While a robot's gripper carries a filled sack of about 750 x 450 mm, this piece presses on it from above so that it cannot slide. Two guided air cylinders drive it, 208 mm apart along the sack, each ending in a flat face with two M6 threads 30 mm apart across it, 10 mm deep; together they push with up to 590 N over 150 mm, at 400 mm/s. The gripper's fingers and their levers leave 340 mm across the sack, and every gram counts against the robot's payload.

Low weight and a large smooth face point to sheet, so I take 3 mm aluminium 5052, which bends well. The plate covers 520 x 190 mm, enough to spread the push over the sack's middle and clear of the fingers.

It overhangs each cylinder's axis by 156 mm. With 590 N spread along it, the overhang bends with 14 N m. A flat sheet would sag nearly 3 mm at its ends. I turn both long edges up by 28 mm, which makes the section some seventy times as stiff and brings the stress to about 10 MPa. The bends also give the sack a rounded edge of 7 mm.

Four M6 screws go up through plain holes. Their heads stand 6 mm below the plate and touch the sack. I accept that, since sheet this thin cannot take a counterbore.

CAD program (CadQuery, mm):

```python
"""Press plate."""

import cadquery as cq

CLEAR = {3: 3.4, 4: 4.5, 5: 5.5, 6: 6.6, 8: 9, 10: 11, 12: 13.5, 16: 17.5}
SHEET_T = 3.04
PRESS_X = 104
PRESS_PLATE, PRESS_BEND = (520, 190, 28), 4

length, width, height = PRESS_PLATE

inside = (
    cq.Workplane("XY", origin=(0, 0, SHEET_T))
    .box(width - 2 * SHEET_T, length, height, centered=(True, True, False))
    .edges("|Y and <Z")
    .fillet(PRESS_BEND)
)

result = (
    cq.Workplane("XY")
    .box(width, length, height, centered=(True, True, False))
    .edges("|Y and <Z")
    .fillet(PRESS_BEND + SHEET_T)
    .cut(inside)
    .faces("<Z")
    .workplane(origin=(0, 0, 0))
    .rarray(30, 2 * PRESS_X, 2, 2)
    .hole(CLEAR[6])
)
```
